Damp hair gives off vapour in the plate chamber of a hair straightener, and the circuit boards sit just behind a bulkhead. Six leads must pass through that bulkhead without letting the vapour follow.

The bulkhead is a plastic rib, 1.2 to 1.3 mm thick, with an open-topped notch 10.8 mm wide. Take the notch's floor as z 0 and its middle as y 0. A screwed cover closes it at z 4.2. The leads cross at z 2, 1.7 mm apart, from y -4.25 to 4.25. In that order they measure 1.1, 1.1, 1.1, 0.7, 0.7 and 1.1 mm over their insulation. They are threaded by hand before soldering.

On the chamber side, two screw posts 7 mm across stand 4.3 mm from the rib's middle, at y ±9. The place is warm whenever the iron is on. We build 200,000 irons a year, with one seal each.

Silicone stands the warmth and stays elastic, so one compression-moulded block can seal against rib, cover and leads.

Its core is 1.4 mm thick and fills the notch. On each side a 1 mm lip reaches 1 mm past the notch at the sides and floor, so the seal straddles the rib and stays put while the harness is laid in. The lips' corners just clear the screw posts.

The block stands 4.9 mm above the notch's floor where the cover leaves 4.2 mm. Closing the cover therefore squeezes it by 0.7 mm, or 14 %, which presses it onto the floor too.

Each hole is 0.85 of its lead's diameter: 0.94 mm for the thick leads and 0.6 mm for the thin ones. The silicone grips the insulation all round. Closed holes cost threading time, but a slit at each lead would be a path for vapour.

The model, in CadQuery:

```python
"""Vapour seal."""

import cadquery as cq

SKIN = 1.6
RIB = 1.2
RIM = -5.8
TRAY_Z = RIM - SKIN
SEAL_HALF = 5.4
SEAL_Z = -11.6
SEAL_SQUEEZE = 0.7
SEAL_PITCH = 1.7
SEAL_LEVEL = -9.6
LEAD_D = 1.1
FINE_D = 0.7
SEAL_LEADS = [((k - 2.5) * SEAL_PITCH, d) for k, d in enumerate((LEAD_D, LEAD_D, LEAD_D, FINE_D, FINE_D, LEAD_D))]
ABOVE = (True, True, False)

height = TRAY_Z + SEAL_SQUEEZE - SEAL_Z
seal = cq.Workplane("XY").box(RIB + 0.2, 2 * SEAL_HALF, height, centered=ABOVE)
seal = seal.union(
    cq.Workplane("XY", origin=(0, 0, -1))
    .rarray(RIB + 1.2, 1, 2, 1)
    .box(1, 2 * SEAL_HALF + 2, height + 1, centered=ABOVE)
)
# each lead is threaded through a hole smaller than itself
for y, d in SEAL_LEADS:
    seal = seal.cut(
        cq.Workplane("YZ")
        .moveTo(y, SEAL_LEVEL - SEAL_Z)
        .circle(0.85 * d / 2)
        .extrude(3, both=True)
    )

result = seal
```
